- Half of a closed pull grip on top of a telescopic wagon handle. Two identical pieces meet on the handle's middle plane.
- Datum: the top end of the handle tube, 25 x 10 mm with 2.5 mm corners. The 10 mm runs fore and aft.
- The tube has 4.2 mm holes, fore and aft, 7 and 21 mm below its end.
- Pushed in, a collar comes up to 31 mm below the tube's end. Nothing of the grip may lie lower.
- The opening must take a gloved hand, 100 mm wide and 45 mm deep.
- Pull: 150 N along the handle.
- Sun, rain, dirty hands. 200,000 a year.

A gloved hand sets the window: about 110 mm wide, 48 mm high at the hand's edges and more in the middle. The bar above it is 20 x 26 mm when closed, with 8 mm rounded edges.

A solid grip would sink, so each half is a PP shell with 2.5 mm walls, moulded open at the seam. With 150 N in the middle of the bar the stress is about 6 MPa.

The tube goes 31 mm in. Two bosses in each half bear on its broad face, and 4 mm rivets through them take the pull. Without the bosses the rivets would squeeze the shell in.

To let one mould serve both halves, each has a peg on one side and a socket on the other, and a tongue on one side of the seam against a rebate on the other. The tongue is 1.5 mm deep with 0.3 mm of interference, which melts in the ultrasonic weld and closes the seam to water.

The model, in CadQuery:

```python
"""Grip half. The tube lies along y; two halves, face to face, make the grip.

y = 0 is the grip's lower end, and the tube's top end lies at y = 31. The seam is at z = 0.
"""

import math
import cadquery as cq

SIDES = (-1, 1)  # along x: the socket's side and the peg's
SMALL_HOLE = 4.2
INNER = (25, 10, 1.2, 2.5)
GRIP_HALF = 13
GRIP_WALL = 2.5
GRIP_ROUND = 8
GRIP_PINS = (10, 24)
GRIP_OUTLINE = [(17, 0, 3), (22, 19, 22), (74, 35, 28), (77, 117, 24), (0, 123, 300)]
GRIP_WINDOW, GRIP_PEG = [(0, 35, 90), (54, 50, 16), (57, 99, 10), (0, 103, 300)], (61, 103)
LAP, LAP_TIGHT, LAP_ROOM = 1.5, 0.3, 0.3  # shear joint of the grip's seam: depth, interference that melts, room for the melt


def outline(corners, inset=0, z=0):
    """A closed wire through (x, y, radius) corners, counterclockwise, moved inward by the inset."""
    path = cq.Workplane("XY", origin=(0, 0, z))
    for i, (x, y, r) in enumerate(corners):
        corner = cq.Vector(x, y, 0)
        before = (corner - cq.Vector(*corners[i - 1][:2], 0)).normalized()
        after = (cq.Vector(*corners[(i + 1) % len(corners)][:2], 0) - corner).normalized()
        turn = math.atan2(before.cross(after).z, before.dot(after))
        r -= inset if turn > 0 else -inset
        corner += cq.Vector(0, 0, 1).cross(before + after) * (inset / (1 + before.dot(after)))
        run = r * math.tan(abs(turn) / 2)
        start, end = corner - before * run, corner + after * run
        middle = corner + (after - before).normalized() * (r / math.cos(turn / 2) - r)
        path = path.lineTo(start.x, start.y) if i else path.moveTo(start.x, start.y)
        path = path.threePointArc((middle.x, middle.y), (end.x, end.y))
    return path.close()


def both(half):
    """Corners of one half, with their mirror image about x = 0."""
    return half + [(-c[0], *c[1:]) for c in reversed(half) if c[0]]


def grip_form(inset):
    """Half of the grip as a solid, or with an inset the room inside it."""
    height = GRIP_HALF - inset
    top = inset + height * math.tan(math.radians(1.5))  # draft
    body, window = (
        cq.Workplane(
            obj=cq.Solid.makeLoft(
                [outline(both(half), s * inset).val(), outline(both(half), s * top, height).val()], True
            )
        )
        for half, s in ((GRIP_OUTLINE, 1), (GRIP_WINDOW, -1))
    )
    return body.cut(window).faces(">Z").edges().fillet(GRIP_ROUND - inset)


def grip_loop(inset, height):
    """The grip's outline less its window, as a straight plate."""
    window = outline(both(GRIP_WINDOW), -inset).extrude(height)
    return outline(both(GRIP_OUTLINE), inset).extrude(height).cut(window)


def grip_lap(outside, inside, start, height):
    """A strip along the seam between two insets, on the side beyond x = start."""
    side = cq.Workplane("XY", origin=(start, 0, 0)).box(200, 400, 20, centered=(False, True, True))
    return grip_loop(outside, height).cut(grip_loop(inside, height)).intersect(side)


def grip_notch(past):
    return (
        cq.Workplane("XY", origin=(0, (5 - past) / 2, 0))
        .rect(INNER[0] + 0.8, 5 + past)
        .extrude(INNER[1] / 2 + 0.05, taper=3)
    )


def grip_boss(x, y, radius, bottom):
    """A boss from inside the roof down to z = bottom, with 1 degree of draft."""
    roof = GRIP_HALF - GRIP_WALL + 0.5
    height = roof - bottom
    tip = radius - height * math.tan(math.radians(1))
    return cq.Workplane(
        obj=cq.Solid.makeCone(radius, tip, height, cq.Vector(x, y, roof), cq.Vector(0, 0, -1))
    )


part = grip_form(0).cut(grip_form(GRIP_WALL))
for y in GRIP_PINS:  # bosses bear on the tube
    part = part.union(grip_boss(0, y, 4, INNER[1] / 2))
for s in SIDES:  # peg and socket
    part = part.union(grip_boss(s * GRIP_PEG[0], GRIP_PEG[1], 3.2, 0))
part = part.union(cq.Workplane("XY").center(*GRIP_PEG).circle(1.5).extrude(2.8, both=True))
part = part.cut(cq.Workplane("XY").center(-GRIP_PEG[0], GRIP_PEG[1]).circle(1.55).extrude(3))

# the tongue on one side meets the other half's rebate
part = part.union(grip_lap(GRIP_WALL / 2 - LAP_TIGHT, GRIP_WALL, LAP_ROOM, -LAP))
part = part.cut(grip_lap(GRIP_WALL / 2, GRIP_WALL + LAP_ROOM, 0, LAP + LAP_ROOM).mirror("YZ"))

part = part.cut(grip_notch(1)).cut(grip_notch(1).mirror("XY"))
part = part.cut(
    cq.Workplane("XY")
    .pushPoints([(0, y) for y in GRIP_PINS])
    .circle(SMALL_HOLE / 2)
    .extrude(2 * GRIP_HALF, both=True)
)

result = part
```
